The lower shell carries everything in a 137 g quadcopter and lands it on hard floors. Millimetres from the aircraft's centre on the floor, z up, nose −y.

- Upper shell: seam z 30; screws at (±21.3, 0) and diagonal radii 55.5 and 82.7; 2 mm peg sockets at (±12.5, −37.5); eight hook slots 2.1 x 6.6 at radius 128.8, every 45° from +x, in tabs 1.2 thick.
- Motors: (±49, ±49); 14.5 bases at z 29.5, M1.6 holes on an 11 circle; 0.57 N lift, 5.5 mN m.
- Foam tube: 17.5 across, radius 118.75, z 30.
- Board: underside z 30, 3.6 holes at (±21.3, 0); battery header 10 x 6 at (3, −27.9); lamps shine down at diagonal radius 30.5.
- Battery: 30 x 19, front y −24, underside z 8.6, leaves rearward; grooves 1.25 x 1.9 at x ±10; 1.2 latch barb at y 25.3.
- Battery roof: underside z 27.8.
- Belly cover: below z 7.8, screws (±11.7, −16), (±11.7, 7); its modules, at (0, −11) and (0, 9), reach up to z 6.1 and must be kept down.
- Guard: screws (109.7, 6), repeated each quarter turn.
- Leads: each motor's three, 1.1 across, run through its arm to the board; the LED strip's, flat and 0.8 thick, crosses the rim into the arm at −x, +y; the video board's plug passes through the nose's underside at (−7.2, −35.5).

Yearly need: 100,000.

One moulding can hold all these places true to each other, so I make body, arms, legs and rim in one piece of polypropylene, which takes hard landings by bending. Walls are 0.8 mm. The arms' and spokes' crowns are 1.2 mm and lead the melt from gates at the four leg tips to the rim.

Arms are open channels 9 mm wide, so leads are laid in from above. Each motor gets three screw seats 1.9 mm thick, a pin that clocks it and three lips that centre its base. The hollow legs taper from 6.5 to 4.6 mm beside the motors, so landing loads go straight into the pods.

Rails 1 mm wide and 1.6 mm high guide the battery with 0.125 mm of play a side. The floor is doubled to 1.6 mm where the 1.2 mm barb catches. Half-straps cradle the foam, and eight hooks with 0.7 mm barbs reach up to hold the upper shell.

The model, in CadQuery:

```python
"""Lower frame."""

import math
import cadquery as cq

SEAM = 30  # height at which the two frames meet
FRAME_WALL = 0.8  # PP frames
LEADER = 1.5  # the crowns of arms and spokes are so many walls thick, and lead the melt to the rim
PLAY, STACK = 0.2, 0.4  # clearance between two moulded pieces, and across a stack of them
DIAGONALS = (225, 315, 45, 135)  # front right, front left, rear left, rear right, looking along the nose
AXES = (0, 90, 180, 270)
MOTOR_XY = 49
MOTOR_R = MOTOR_XY * math.sqrt(2)
CLEAR = 1.9
BOSS_D = 3.4
WELL_D = 3.5
SMALL_PILOT = 1.1
SMALL_CLEAR = 1.6
SMALL_BOSS_D = 3
SCREW_SEAT = 0.9  # plastic under a screw's head
MOTOR_WELL_D = 4.2
MOTOR_SEAT = 1.9
SPIGOT, SPIGOT_PLAY = 0.8, 0.1  # a boss enters the piece that is screwed to it so far
FOAM_R, FOAM_D = 118.75, 17.5
HOOP_R, HOOP_H, HOOP_LEAN = 112.2, 6.4, 0.4
HOOP_BEAD, HOOP_BEAD_H = 0.5, 3  # leads the melt round the lower hoop
STRAP_R = FOAM_D / 2 + 0.2  # outside of a strap, about the foam's centre line
STRAP_W, STRAP_NECK = 15, 8.4
CLIPS = 8
TAB_R = 131
TAB_T = 1.2
HOOK_R, HOOK_W, HOOK_T, HOOK_H, HOOK_BARB = 128.85, 6.2, 0.9, 2.8, 0.7
HOOK_CATCH_Z = SEAM + TAB_T + PLAY
DOME_R = 27
BOWL_H = 22
BODY_W, NOSE_Y, TAIL_Y, BODY_CORNER, BODY_DRAFT = 34.2, -42.5, 33, 2.5, 2.5
CHIN_Z, BAY_Z = 22.1, 7.8  # undersides of the nose and of the battery bay
VENT_YS, VENT_X, VENT_L, VENT_W = (-10.5, -5.5, 5.5, 10.5), 21.4, 5.8, 2.2
ARM_W, ARM_DOWN = 9, 5
POD_R, POD_DOWN = 11, 7
SPOKE_W, SPOKE_H, COLLAR_W, COLLAR_H, COLLAR_L = 5, 2.6, 6.6, 3.3, 5.5
LEG_XY, LEG_TOP_D, LEG_TIP_D = 54.5, 7, 4.6
ARM_SCREW_R, ARM_SEAT_Z, COLLAR_SCREW_R, COLLAR_SEAT_Z = 55.5, 27.4, 82.7, 28.2  # a screw on each side of a pod closes the arm
LIP_L = 2.4
COMB_R = 46
SEAM_LIPS = [(37, ARM_W / 2, 1.3), (COMB_R, ARM_W / 2, 1.3), (MOTOR_R, POD_R - 0.1, 1.3), (93, SPOKE_W / 2, 0.8), (102, SPOKE_W / 2, 0.8)]
LAMP_R, LAMP_WINDOW_D = 30.5, 3
SIDE_SCREWS = [(-21.3, 0), (21.3, 0)]
NOSE_PEGS = [(-12.5, -37.5), (12.5, -37.5)]  # over the camera, where no driver reaches
LEAD_HOLE, LEAD_HOLE_D = (-7.2, -35.5), 5.5  # the video lead's plug passes through the chin
CAGE_SCREW_AT = (109.7, 6)
PEG_D = 1.8
MOTOR_Z = 29.5
MOTOR_BASE_D = 14.5
MOTOR_PCD = 11
MOTOR_THREAD = 1.6
MOTOR_TURN = -30  # of the base on its arm, so that no screw falls into the leg
BELLY_SCREWS = [(x, y) for x in (-11.7, 11.7) for y in (-16, 7)]
BELLY_SEAT_Z = 2.7
VIDEO_Y = -11
FLOW_Y = 9
MODULE_TOP = 6.1
PACK_W = 30
PACK_H = 19
PACK_Y, PACK_Z = -24, BAY_Z + FRAME_WALL  # its front end and its underside
PACK_DRAFT = 0.75
LATCH_W = 12
LATCH_CATCH = 49.3
LATCH_BAR_W = 3  # the bay's floor behind the barb
RAIL_X, RAIL_W, RAIL_H, RAIL_END_Y = 10, 1, 1.6, 31.5  # rails on the bay's floor guide and key the pack
ROOF_Z = PACK_Z + PACK_H + PLAY
ROOF_LEDGE_YS = (-23.4, 30.5)
CHARGER_T = 0.8
CHARGER_Z = 14
POWER_X = 3
POWER_W = 10
POWER_L = 6
POWER_H = 3.2
POWER_Z = PACK_Z + CHARGER_Z + CHARGER_T
BOARD_T = 0.8
BOARD_HOLE_D = 3.6
BOARD_TOP = SEAM + BOARD_T
MOTOR_SOCKET = (10, 3.5, 4.2, 2, 2)
BETWEEN = 11  # a plane through the middle, turned so far about z, meets no rib, spoke or clip


def polar(r, angle):
    return r * math.cos(math.radians(angle)), r * math.sin(math.radians(angle))


def lean(height, angle):
    return abs(height) * math.tan(math.radians(angle))


def joined(*parts):
    """All the parts as one."""
    return cq.Workplane().newObject([shape for part in parts for shape in part.vals()]).combine()


def around(part, angles):
    """Copies of a part, turned about z to each of the angles."""
    return joined(*[part.rotate((0, 0, 0), (0, 0, 1), a) for a in angles])


def turned(points):
    """A polygon of (radius, z) turned about z."""
    return cq.Workplane("XZ").polyline(points).close().revolve(360, (0, 0), (0, 1))


def post(d, z0, z1, places, draft):
    """Round posts or holes, d across at z0, that narrow toward z1 (and widen, if the draft is negative)."""
    one = turned([(0, z0), (d / 2, z0), (d / 2 - lean(z1 - z0, draft), z1), (0, z1)]).val()
    return cq.Workplane().pushPoints(places).eachpoint(lambda at: one.moved(at), True).combine()


def block(width, length, z0, z1, places, draft):
    """Ribs, pads or pockets, width x length at z0, that narrow toward z1."""
    if draft < 0:  # drawn from the wide end, which keeps the corners sharp
        grown = 2 * lean(z1 - z0, -draft)
        return block(width + grown, length + grown, z1, z0, places, -draft)
    return cq.Workplane(origin=(0, 0, z0)).pushPoints(places).rect(width, length).extrude(z1 - z0, taper=draft)


def across(points, width):
    """A polygon of (y, z), drawn out along x."""
    return cq.Workplane("YZ").polyline(points).close().extrude(width / 2, both=True)


def spigot_seat(d, z, places):
    """A flared seat, with its floor at z, for a boss that comes from above."""
    return post(d + SPIGOT_PLAY, z, z + SPIGOT + 0.1, places, -10)


def channel(width, height, corner, inset):
    """Section of an arm or spoke, open toward the seam."""
    half, high, back = width / 2 - inset, height - LEADER * inset, -0.5 * bool(inset)
    mouth, crown = half - lean(1, 4) * back, half - lean(high, 4)
    points = [(-mouth, SEAM - back), (-crown, SEAM - high), (crown, SEAM - high), (mouth, SEAM - back)]
    return cq.Sketch().polygon([*points, points[0]]).vertices("<Y").fillet(corner - inset)


def beam(section, r0, r1):
    return cq.Workplane("YZ", origin=(r0, 0, 0)).placeSketch(section).extrude(r1 - r0)


def dome(height, inset):
    """Its profile is a quarter of a four-centre oval: a side arc and a crown arc."""
    chord = math.hypot(DOME_R, height)
    side, turn = chord * (chord - DOME_R + height) / (2 * DOME_R), math.degrees(math.atan2(DOME_R, height))
    (x1, z1), (x2, z2) = polar(side - inset, -turn / 2), polar(side - inset, -turn)
    middle = DOME_R - side
    return (
        cq.Workplane("YZ")
        .moveTo(DOME_R - inset, SEAM)
        .threePointArc((middle + x1, SEAM + z1), (middle + x2, SEAM + z2))
        .tangentArcPoint((0, SEAM - height + inset), relative=False)
        .lineTo(0, SEAM)
        .close()
        .revolve(360, (0, 0), (0, 1))
    )


def arm(inset):
    """Half of an arm along +x, with its motor pod and the spoke that runs on to the hoop."""
    spoke_end = HOOP_R + (HOOP_LEAN + 0.1 if not inset else -inset / 4)
    pod = post(2 * (POD_R - inset), SEAM, SEAM - POD_DOWN + inset, [(MOTOR_R, 0)], 3).faces("<Z").edges().fillet(1.6 - inset)
    top = SEAM - 1.5
    leg = turned([(0, inset), (LEG_TIP_D / 2 - inset - 0.4, inset), (LEG_TIP_D / 2 - inset, inset + 0.5), (LEG_TOP_D / 2 - inset, top), (0, top)])
    collar = channel(COLLAR_W, COLLAR_H, 2.4, inset)
    return joined(
        pod,
        leg.translate((LEG_XY * math.sqrt(2), 0, 0)),
        beam(channel(ARM_W, ARM_DOWN, 2.2, inset), DOME_R - 7, MOTOR_R - 6),
        beam(channel(SPOKE_W, SPOKE_H, 2, inset), MOTOR_R + 8, spoke_end - 1),
        beam(collar, MOTOR_R + 7, MOTOR_R + POD_R + COLLAR_L - inset),
        beam(collar, HOOP_R - COLLAR_L - 1 + inset, spoke_end),
    )


def hoop_side(offset):
    """All that lies outside a cone, offset from the hoop's inner face."""
    r, low = HOOP_R + offset, SEAM - 2 * HOOP_H
    return [(r, SEAM), (r + 2 * HOOP_LEAN, low), (TAB_R, low), (TAB_R, SEAM), (r, SEAM)]


def hoop():
    r, foot = HOOP_R, SEAM - HOOP_H
    inside = [(r + HOOP_LEAN / 2, SEAM - HOOP_BEAD_H), (r - HOOP_BEAD + 0.1, SEAM - HOOP_BEAD_H + 1), (r - HOOP_BEAD, SEAM)]
    return turned([*inside, (r + FRAME_WALL, SEAM), (r + FRAME_WALL + HOOP_LEAN, foot), (r + HOOP_LEAN, foot)])


def straps():
    """Halves of the clips: each arches from the hoop over the foam and widens toward the seam."""
    neck, tip = FOAM_R - 2, FOAM_R + STRAP_R + 0.2
    plan = (
        cq.Workplane(origin=(0, 0, SEAM - FOAM_D))
        .moveTo(HOOP_R - 1, 0)
        .lineTo(HOOP_R - 1, STRAP_NECK / 2)
        .lineTo(neck, STRAP_NECK / 2)
        .tangentArcPoint((tip, STRAP_W / 2 + 0.3), relative=False)
        .lineTo(tip, 0)
        .close()
        .extrude(2 * FOAM_D)
        .mirror("XZ", union=True)
    )
    section = (
        cq.Sketch()
        .push([(FOAM_R, SEAM)])
        .circle(STRAP_R)
        .circle(STRAP_R - FRAME_WALL, mode="s")
        .reset()
        .polygon(hoop_side(FRAME_WALL / 4), mode="i")
    )
    ring = cq.Workplane("XZ").placeSketch(section).revolve(360, (0, 0), (0, 1)).rotate((0, 0, 0), (0, 0, 1), BETWEEN)
    return ring.intersect(around(plan, [360 / CLIPS * k for k in range(CLIPS)]))


def lower_body(inset=0):
    rear = TAIL_Y + 4 * bool(inset)  # the bay is open at the rear
    wall_y, chin, foot = PACK_Y - FRAME_WALL + inset, CHIN_Z + inset, BAY_Z - 1
    plan = (
        cq.Sketch()
        .push([(0, (NOSE_Y + inset + rear) / 2)])
        .rect(BODY_W - 2 * inset, rear - NOSE_Y - inset)
        .reset()
        .vertices("<Y")
        .fillet(BODY_CORNER - inset)
    )
    top = PACK_Z + PACK_H
    under_chin = across([(NOSE_Y - 1, foot), (wall_y + lean(top - foot, PACK_DRAFT), foot), (wall_y + lean(top - chin, PACK_DRAFT), chin), (NOSE_Y - 1, chin)], 2 * BODY_W)
    return (
        cq.Workplane(origin=(0, 0, SEAM))
        .placeSketch(plan)
        .extrude(BAY_Z + inset - SEAM, taper=BODY_DRAFT)
        .union(dome(BOWL_H, inset))
        .cut(under_chin)
        .union(around(arm(inset), DIAGONALS))
    )


def on_arms(along, side=0, angles=DIAGONALS):
    """The same place on each of the four arms, or at each of the angles given."""
    return [(polar(along, a)[0] + polar(side, a + 90)[0], polar(along, a)[1] + polar(side, a + 90)[1]) for a in angles]


BASE_HOLES = [polar(MOTOR_PCD / 2, MOTOR_TURN + 90 * k) for k in range(4)]  # the first takes a pin, the others screws
MOTOR_HOLES = [on_arms(MOTOR_R + x, y) for x, y in BASE_HOLES]
MOTOR_PINS, MOTOR_SCREWS = MOTOR_HOLES[0], [place for motor in zip(*MOTOR_HOLES[1:]) for place in motor]
ARM_SCREWS, COLLAR_SCREWS = on_arms(ARM_SCREW_R), on_arms(COLLAR_SCREW_R)
CAGE_SCREWS = on_arms(*CAGE_SCREW_AT, AXES)
LOWER_WELLS = [(MOTOR_SCREWS, MOTOR_WELL_D, MOTOR_Z - MOTOR_SEAT, MOTOR_Z, SEAM - POD_DOWN), (SIDE_SCREWS, WELL_D, SEAM - SCREW_SEAT, SEAM, BAY_Z),
               (ARM_SCREWS, WELL_D, ARM_SEAT_Z - SCREW_SEAT, ARM_SEAT_Z + SPIGOT, SEAM - ARM_DOWN)]
PLUG_Y = PACK_Y - FRAME_WALL - POWER_L / 2 - 0.1  # middle of the battery plug
STRIP_ARM = DIAGONALS[3]  # the strip's lead runs through this arm


def strip_lead_notch():
    return block(3, 2.8, SEAM - 1.4, SEAM + 1, [(HOOP_R, 0)], 0).rotate((0, 0, 0), (0, 0, 1), STRIP_ARM)


def screw_ears(z_end):
    """Pads inside the hoop, one on each axis, for the guard's screws."""
    (x, y), half = CAGE_SCREW_AT, BOSS_D / 2 + 0.6
    pad = (
        cq.Workplane(origin=(0, 0, SEAM))
        .polyline([(x - half, -half), (HOOP_R + 0.25, -half), (HOOP_R + 0.25, y + half), (x - half, y + half)])
        .close()
        .extrude(z_end - SEAM)
        .edges("|Z and <X")
        .fillet(half - 0.2)
    )
    return around(pad, AXES)


def arm_fittings():
    """Along +x: the roots of the seam's lips, and the comb that keeps the leads in the lower half."""
    wall, floor = FRAME_WALL, SEAM - POD_DOWN
    return joined(
        *[block(LIP_L, 2 * wall + 0.1, SEAM, floor, [(r, side * (half - wall - 0.05)) for side in (-1, 1)], -0.5) for r, half, _ in SEAM_LIPS],
        block(LIP_L, wall - 0.1, SEAM, floor, [(COMB_R, side * MOTOR_SOCKET[4] / 2) for side in (-1, 1)], -0.5),
    )


def arm_lips():
    """Along +x: the tapered lips that enter the upper half, and those that centre the motor's base."""
    wall = FRAME_WALL
    base_lip = block(wall, 1.8, MOTOR_Z, MOTOR_Z + 0.9, [(MOTOR_BASE_D / 2 + 0.1 + wall / 2, 0)], 10)
    return joined(
        *[block(LIP_L, wall, SEAM, SEAM + high, [(r, side * (half - 1.5 * wall - 0.1)) for side in (-1, 1)], 10) for r, half, high in SEAM_LIPS],
        around(base_lip, [MOTOR_TURN + 90 * k for k in (1, 2, 3)]).translate((MOTOR_R, 0, 0)),
    )


def floor_rails():
    """Pointed at the mouth of the bay."""
    half, front = RAIL_W / 2, PACK_Y - FRAME_WALL / 4
    rail = (
        cq.Workplane(origin=(0, 0, PACK_Z))
        .polyline([(half, front), (half, RAIL_END_Y - 2), (half / 2, RAIL_END_Y), (-half / 2, RAIL_END_Y), (-half, RAIL_END_Y - 2), (-half, front)])
        .close()
        .extrude(RAIL_H, taper=1)
    )
    return joined(rail.translate((-RAIL_X, 0, 0)), rail.translate((RAIL_X, 0, 0)))


def plug_pocket():
    """Pocket of the battery plug: it takes the pack's push and pull, and bears the board's nose."""
    wall, walls = FRAME_WALL, []
    for side in (-1, 1):
        x = side * (POWER_W / 2 + 0.2 + wall / 2)
        ends = [(POWER_X + x - side * 0.6, PLUG_Y + end * (POWER_L / 2 + 0.1 + wall / 2)) for end in (-1, 1)]
        walls.append(block(wall, POWER_L + 2 * wall, SEAM, CHIN_Z, [(POWER_X + x, PLUG_Y)], -0.5))
        walls.append(block(1.2 + wall, wall, POWER_Z + POWER_H, CHIN_Z, ends, 0))
    return joined(*walls)


def make_hook():
    face, top, root = HOOK_R + HOOK_T, SEAM + HOOK_H, FOAM_R + STRAP_R - FRAME_WALL / 2
    face_on = (  # its rounded top corners find the slot
        cq.Workplane("YZ", origin=(root, 0, top - HOOK_H))
        .rect(HOOK_W, 2 * HOOK_H)
        .extrude(TAB_R - root)
        .edges("|X and >Z")
        .fillet(0.8)
    )
    return (
        cq.Workplane("XZ")
        .polyline([(root, SEAM - HOOK_T), (face, SEAM - HOOK_T), (face, HOOK_CATCH_Z), (face + HOOK_BARB, HOOK_CATCH_Z), (face + HOOK_BARB, HOOK_CATCH_Z + 0.3),
                   (face - 0.3, top), (HOOK_R + 0.2, top), (HOOK_R, top - 0.5), (HOOK_R, SEAM), (root, SEAM)])
        .close()
        .extrude(HOOK_W / 2, both=True)
        .intersect(face_on)
    )


def make_lower_frame():
    wall = FRAME_WALL
    bar_y = PACK_Y + LATCH_CATCH + PLAY  # the latch's barb catches here
    fittings = joined(  # all that stands on the floor
        *[post(d + 2 * wall, top, bottom, places, -0.75) for places, d, _, top, bottom in LOWER_WELLS],
        post(MOTOR_THREAD + 0.8, MOTOR_Z, SEAM - POD_DOWN, MOTOR_PINS, -0.75),
        post(3, SEAM, CHIN_Z, NOSE_PEGS, -0.75),
        around(arm_fittings(), DIAGONALS),
        block(1.4, 1.2, ROOF_Z, BAY_Z, [(side * (PACK_W / 2 + 0.95), y) for side in (-1, 1) for y in ROOF_LEDGE_YS], -0.5),  # ledges of the bay's roof
        plug_pocket(),
    ).intersect(lower_body(wall / 2))
    rim = joined(hoop(), straps(), screw_ears(SEAM - SCREW_SEAT), around(make_hook(), [360 / CLIPS * k for k in range(CLIPS)]))
    vents = (
        cq.Workplane(origin=(0, 0, BAY_Z))
        .pushPoints([(side * (VENT_X - abs(y) / 10), y) for side in (-1, 1) for y in VENT_YS])
        .slot2D(VENT_L, VENT_W)
        .extrude(SEAM - BAY_Z - 3)
    )
    additions = joined(
        fittings,
        rim,
        floor_rails(),
        around(arm_lips(), DIAGONALS),
        post(BOARD_HOLE_D - STACK, SEAM, BOARD_TOP - PLAY, SIDE_SCREWS, 3),  # pilots of the board
        post(PEG_D, SEAM, SEAM + 2, NOSE_PEGS, 5),
        post(MOTOR_THREAD - 0.4, MOTOR_Z, MOTOR_Z + 1.2, MOTOR_PINS, 5),  # pins that clock the motors
        post(SMALL_BOSS_D, COLLAR_SEAT_Z, SEAM - COLLAR_H, COLLAR_SCREWS, 2),
        block(2 * RAIL_X + 2, LATCH_BAR_W, BAY_Z, BAY_Z - wall, [(0, bar_y + LATCH_BAR_W / 2)], 0),  # doubles the floor where the latch catches
        post(SMALL_BOSS_D, BELLY_SEAT_Z + SCREW_SEAT, BAY_Z + wall / 4, BELLY_SCREWS, -0.75),  # bosses of the belly cover
        block(4, wall, MODULE_TOP + STACK, BAY_Z + wall / 4, [(0, VIDEO_Y - 3), (0, VIDEO_Y + 3), (0, FLOW_Y + 1.5)], 0),  # ribs that keep its modules down
    )
    wells = joined(*[post(d, seat, bottom - 1, places, -0.75) for places, d, seat, _, bottom in LOWER_WELLS])
    holes = joined(
        post(CLEAR, SEAM - ARM_DOWN, SEAM + 2, MOTOR_SCREWS + ARM_SCREWS + SIDE_SCREWS + CAGE_SCREWS, 0),
        spigot_seat(BOSS_D, ARM_SEAT_Z, ARM_SCREWS),
        post(SMALL_CLEAR, SEAM - ARM_DOWN, SEAM, COLLAR_SCREWS, 0),
        post(SMALL_PILOT, BELLY_SEAT_Z, PACK_Z, BELLY_SCREWS, 0),
        post(LAMP_WINDOW_D, SEAM - ARM_DOWN - 1, SEAM - 2, on_arms(LAMP_R), 0),
        post(LEAD_HOLE_D, CHIN_Z - 1, CHIN_Z + 2, [LEAD_HOLE], 0),
        block(LATCH_W, 3.7, BAY_Z - 2, PACK_Z, [(0, bar_y - 1.85)], 0),  # window for the latch's barb
        block(LATCH_W + 4, 10, BAY_Z - 2, PACK_Z, [(0, bar_y + LATCH_BAR_W + 5)], 0).edges("|Z").fillet(2),  # room for the thumb
        strip_lead_notch(),
        vents,
    )
    return lower_body().cut(lower_body(wall)).union(additions).cut(wells).cut(holes)


result = make_lower_frame()
```
